A driver chip, 5 x 5 mm, gives off 0.4 W inside a metal housing that may itself reach 70 °C. Carry this heat to the housing's wall with less than 5 K of rise.

The wall lies 0.55 mm above the chip, in a square recess of 5.6 mm centred on it; board, solder and castings make that gap scatter by about 0.1 mm. The same part has to hold the circuit board down on its ledges, gently enough not to bend it. It is laid on the chip by hand or by a picker before the lid closes. 500,000 a year.

A scattering gap rules out a hard spacer, and paste wouldn't press the board down. A soft, ceramic-filled silicone sheet does both.

Over the chip's whole 5 x 5 mm, at 3 W/mK and 0.55 mm, the resistance is 0.00055/(3 x 0.000025) = 7.3 K/W. With 0.4 W that is 3 K, inside the 5 K asked for.

I make it 0.75 mm thick, so it is squeezed by 0.2 at the nominal gap and still by 0.1 when the gap is at its widest. The force should be around 3 N with a soft grade, which is to be tested.

A steel-rule die cuts it from sheet, with corners of 0.5 mm radius.

CAD program (OpenSCAD, mm):

```openscad
// Thermal pad.

$fn = 96;

CHIP = 5;
THERMAL_T = 0.75;
THERMAL_R = 0.5;

linear_extrude(THERMAL_T)
    offset(r = THERMAL_R)
        square(CHIP - 2 * THERMAL_R, center = true);
```
